Under the gearbox of our turntable is a low welded stand: two parallel walls on a base plate, with a top plate across them. Sideways the walls are weak, and that is the way the drive pushes. Design the brace between them.

Take the base plate's top and one wall's inner face as datum. The other wall's inner face is at 390, and the top plate's underside is at 160. The walls are 15 thick and rest on the base over a length of 250. Fillet welds run along the inside corners where the walls meet base and top, and they should not be interrupted.

Worst case is a jammed table with the inverter at its overload limit: 8.6 kN m at the table, or 25 kN at the teeth. With the teeth's separating force, 27 kN acts across the walls. The other way round it is 21 kN.

Quantity: 60 a year.

Without a brace the two walls would take the 27 kN by bending. Each would see 13.5 kN x 80 mm / (250 x 15² / 6) = 115 N/mm² at its ends, and the stand's top would shift by about 0.3 mm under the push. A plate between them carries the same force in shear.

It fills the space, 390 x 160, so it can be welded to both walls, the base and the top. At 15 thick it matches the walls and comes from the same plate. Stress is low: along the top edge 27,000 / (360 x 15) = 5 N/mm².

All four corners are cut off by 15 x 15. The walls' fillet welds pass through these gaps in one run.

S235 is laser cut to shape, with no machining. The plate is welded in, relieved with the frame and painted.

The part in CadQuery (millimetres):

```python
"""Stand web. Takes the pinion's thrust across the stand's two walls

Drawn lying flat: x runs from the datum wall's inner face, y up from the base plate's top
"""

import cadquery as cq

PLATE_T = 20
STAND_FRONT = -150
STAND_BACK = 270
STAND_TOP = 200
STAND_T = 15
WEB_L = STAND_BACK - STAND_FRONT - 2 * STAND_T
STAND_H = STAND_TOP - 2 * PLATE_T

result = (
    cq.Workplane("XY")
    .box(WEB_L, STAND_H, STAND_T, centered=False)
    .edges("|Z")
    .chamfer(STAND_T)  # clears the walls' seams
)
```
